The rigid centre of a towing robot's drive wheel carries a moulded tyre, 150 mm outside and 40 mm wide. Lengths run outward along the axle from the face of a chain sprocket, against which the core is clamped. The tyre's middle plane lies at 31 mm. A chain guard ends at 7.8 mm and leaves an opening 46 mm wide round the axle. The axle is 20 mm in diameter and ends just short of 29 mm, where a washer, 36 mm across and 3 mm thick, and an M8 cap screw hold the core on. A 6 mm wide key stands 2.5 mm proud of the axle and engages over 19.5 mm. The wheel bears 260 N and peaks at 17 N m. 800 a year.

I turn the core from continuous-cast iron bar: it machines quickly, needs no pattern, and its weight helps to press the wheel down.

A 40 mm hub passes through the guard's opening with 3 mm at each side. The rim starts at 11 mm, 3 mm clear of the guard, and runs to 51 mm. The outer face is dished back to 29 mm, so washer and screw head end at 40 mm, inside the rim where nothing can catch them.

The rim is 134 mm across, which leaves 8 mm for the tyre. Two grooves, 4 mm wide and 1.5 mm deep, lock the tyre sideways in case its bond fails. The keyway is broached through the 29 mm bore. At 17 N m the key pushes with 1,700 N on about 49 mm², or 35 MPa. Rim, bore and the two faces clamped between sprocket and washer stay unpainted: paint there would creep and slacken the screw.

The part in FreeCAD (millimetres):

```python
"""Wheel core. Dished, with the washer sunk in it. z runs outward along the axle from the middle of the robot's drive unit; the sprocket's face, from which the brief measures, lies at z = 143."""

import FreeCAD as App
import Part
from FreeCAD import Vector

WHEEL_D, WHEEL_W, WHEEL_X, TREAD = 150, 40, 174, 8
RIM_GROOVES, RIM_GROOVE_W, RIM_GROOVE_DEEP = (-10, 10), 4, 1.5  # key the tyre to its core
AXLE_D = 20
HUB_FROM, HUB_TO, HUB_D = 143, 172, 40
HUB_CHAMFER = 0.6
DISH_RIM = 8
KEY_W = 6
KEY_TOP = 12.8


inner, outer, rim = WHEEL_X - WHEEL_W / 2, WHEEL_X + WHEEL_W / 2, WHEEL_D / 2 - TREAD

# half section as (radius, z)
points = [
    (AXLE_D / 2, HUB_FROM + HUB_CHAMFER),
    (AXLE_D / 2 + HUB_CHAMFER, HUB_FROM),
    (HUB_D / 2 - HUB_CHAMFER, HUB_FROM),
    (HUB_D / 2, HUB_FROM + HUB_CHAMFER),
    (HUB_D / 2, inner),
    (rim, inner),
]
for z in RIM_GROOVES:
    low, high = WHEEL_X + z - RIM_GROOVE_W / 2, WHEEL_X + z + RIM_GROOVE_W / 2
    points += [(rim, low), (rim - RIM_GROOVE_DEEP, low), (rim - RIM_GROOVE_DEEP, high), (rim, high)]
points += [
    (rim, outer),
    (rim - DISH_RIM, outer),
    (rim - 2 * DISH_RIM, HUB_TO),
    (AXLE_D / 2, HUB_TO),
]
profile = Part.makePolygon([Vector(r, 0, z) for r, z in points + points[:1]])
core = Part.Face(profile).revolve(Vector(0, 0, 0), Vector(0, 0, 1), 360)

keyway = Part.makeBox(KEY_W, KEY_TOP, HUB_TO - HUB_FROM, Vector(-KEY_W / 2, 0, HUB_FROM))
core = core.cut(keyway)

result = core
Part.show(result)
```
